The horn on a truck's tiller is worked by a small push switch. This key covers it, so that a thumb finds it without looking.

- Switch: flush in the head's flat face, 16 mm square. Its 6 mm knurled stem stands 7.5 mm above the face. It switches after 1 mm and reaches its own end at 2 mm, where it mustn't be forced.
- The face is 75.3 mm wide; behind it, the head widens to 76. The cover below ends 18 mm from the switch's centre.
- The switch has its own return spring and guides the stem.
- Hard thumb pressure, thousands of times, with gloves too.
- One per truck, 200 a year.

The key must move more than 1 mm and stop before 2. Its own rim is to do that: fitted 1.5 mm above the face, it lands on the head after 1.5 mm, so hard pressure never forces the stem to its own end.

It is an ABS moulding, 74 × 27 mm and 9 mm high, with 2.5 mm walls. That leaves 0.7 mm to each side of the face and 4.5 mm to the cover below. The top edges have R3.5 for the thumb, and the sides are drafted to leave the tool.

Inside, a 10 mm boss has a blind hole, 6 mm deep, that narrows from 6.2 mm to 6.08 so that the 6 mm stem slips in. It takes 5.5 mm of the stem, which is enough for glue. The boss ends 0.5 mm short of the rim: level with the rim, it would land on the switch and pass a hard press to the switch's body.

A tighter hole that grips the knurl would leave the key too high. Pressing it on drives the stem to its own end, 5.5 mm above the face, before the rim lands. Let go, the key would stand 2 mm above the face, and its rim would then land only as the stem reaches its end, with nothing to spare. So the stem is glued in with a little thick epoxy, and tape holds the key down on 1.5 mm strips under the rim until it sets. Meanwhile the switch's spring keeps the stem right up. No screw or clip is needed.

One stem carries the whole width. A press at the far end tilts the key before it moves the switch, so it works best near the middle.

CAD program (build123d, mm):

```python
"""Horn key. Its rim lies on z = 0, which is 1.5 mm above the head's face; its top points to +z, and the stem's axis is z."""

import math
from build123d import *

DRAFT = 1.1
CORE_SLOPE = 0.01
HEAD_HALF_W = 38
BOSS_LOW = 0.5  # the boss ends short of the rim, so that it never lands on the switch
LOW = (Align.CENTER, Align.CENTER, Align.MIN)
CUT = Mode.SUBTRACT


def rounded_path(corners, closed):
    """Lines through the corners (point, radius), joined by arcs."""
    runs = []
    for k, (here, r) in enumerate(corners):
        if not r:
            runs.append((here, None, here))
            continue
        back, on = (corners[k - 1][0] - here).normalized(), (corners[(k + 1) % len(corners)][0] - here).normalized()
        half = math.radians(back.get_angle(on)) / 2
        runs.append((here + back * (r / math.tan(half)), here + (back + on).normalized() * (r / math.sin(half) - r), here + on * (r / math.tan(half))))
    return joined(runs, closed)


def joined(runs, closed):
    edges = []
    for k, (start, middle, end) in enumerate(runs):
        if middle is not None:
            edges.append(Edge.make_three_point_arc(start, middle, end))
        following = runs[(k + 1) % len(runs)][0]
        if (closed or k < len(runs) - 1) and (following - end).length > 1e-6:
            edges.append(Edge.make_line(end, following))
    return Wire(edges)


def outline(*corners):
    """A face through corners (x, y) or (x, y, radius)."""
    face = Face(rounded_path([(Vector(c[0], c[1]), c[2] if len(c) > 2 else 0) for c in corners], True))
    return face if face.normal_at().Z > 0 else -face


def rect(x0, x1, y0, y1, r=0):
    return outline((x0, y0, r), (x1, y0, r), (x1, y1, r), (x0, y1, r))


def oblong(w, h, r=0, at=(0, 0)):
    return rect(at[0] - w / 2, at[0] + w / 2, at[1] - h / 2, at[1] + h / 2, r)


def level(z):
    """Sketch (x, y), thickness upward."""
    return Plane.XY.offset(z)


def post(d, spots, depth, on, mode=Mode.ADD, widens=1):
    """Moulded bosses or pockets, d across at the plane, that widen along its normal."""
    with Locations(*[on.location * Pos(*p) for p in spots]):
        Cone(d / 2, d / 2 + widens * CORE_SLOPE * depth, depth, align=LOW, mode=mode)


def cored(d, spots, depth, on):
    """Moulded holes, d across at their mouth."""
    post(d, spots, depth, on, CUT, -1)


def key_body(wall):
    with BuildPart() as key:
        extrude(oblong(2 * (HEAD_HALF_W - 1 - wall), 27 - 2 * wall, 5 - wall), 9 - wall, taper=DRAFT)
        fillet(key.faces().sort_by(Axis.Z)[-1].edges(), 3.5 - wall)
    return key.part


outside, inside = key_body(0), key_body(2.5)
with BuildPart() as key:
    add(outside)
    add(inside, mode=CUT)
    post(10, [(0, 0)], 7 - BOSS_LOW, level(BOSS_LOW))
    cored(6.2, [(0, 0)], 6.5 - BOSS_LOW, level(BOSS_LOW))  # a slip fit: the 6 mm stem is glued in

result = key.part
```
